Several thin cables cross from a fixed box to a tilting camera in hanging loops. They need something to hang from, clear of the moving cradle.

The box's underside has a reamed socket, 8.5 mm in diameter, pointing straight down. It runs right through the 10 mm bottom wall into the box, which must stay dry inside. With that underside as datum, the cables are tied on at about 30, 100 and 150 mm below it. The cable ties are ordinary narrow ones.

In use the cables pull with a few newtons and sway. Someone will catch a loop during rigging, so allow 50 N sideways at the lower end. It hangs outdoors and may get wet. Ten a year, one for each unit.

A straight rod does the job. It reaches 155 mm below the box, just past the lowest tie, and is 9 mm thick. A 10 mm spigot is turned on its upper end, 0.04 mm smaller than the socket to leave room for adhesive, which is spread all round so that it also seals the hole. A short taper up to 9 mm stops at the socket's edge and sets the depth.

The snagged loop decides the material. 50 N at 150 mm bends the spigot's root to 50 x 150 / 59 = 127 MPa. That is about a quarter of the yield of 7075, so the rod springs back where a soft alloy might stay bent.

It starts as drawn rod, so only the spigot, a 1.5 mm chamfer at the lower end and a shallow groove 80 mm down need turning. Anodising protects it outdoors. The ties grip the plain surface, so they can be moved when the loops are adjusted.

The model, in build123d:

```python
"""Loop guide. The camera's cable loops hang from it, clear of the cradle."""

from build123d import *

GUIDE_D = 9
GUIDE_L = 155
BOX_FOOT = 10
GUIDE_SPIGOT = 8.5
GUIDE_GROOVE = (8, -82, -80)
CUT = Mode.SUBTRACT


def outline(points, r=0):
    clockwise = sum(a[0] * b[1] - a[1] * b[0] for a, b in zip(points, [*points[1:], points[0]])) < 0
    with BuildSketch() as s:
        Polygon(*(points[::-1] if clockwise else points), align=None)
        if r:
            fillet(s.vertices(), r)
    return s.sketch


def turned(*profile):
    """A round body through (diameter, z) points."""
    with BuildPart() as part:
        revolve(outline([(d / 2, z) for d, z in profile]).moved(Plane.XZ.location).faces(), Axis.Z)
    return part.part


def sleeve(bore, d, start, end):
    return turned((bore, start), (d, start), (d, end), (bore, end))


GUIDE_PROFILE = [(GUIDE_SPIGOT - 1, BOX_FOOT), (GUIDE_SPIGOT - 0.04, BOX_FOOT - 0.5), (GUIDE_SPIGOT - 0.04, 0), (GUIDE_D, -0.5), (GUIDE_D, 1.5 - GUIDE_L), (GUIDE_D - 3, -GUIDE_L)]

with BuildPart() as part:
    add(turned((0, GUIDE_PROFILE[0][1]), *GUIDE_PROFILE, (0, -GUIDE_L)))
    add(sleeve(GUIDE_GROOVE[0], GUIDE_D + 1, *GUIDE_GROOVE[1:]), mode=CUT)

result = part.part
```
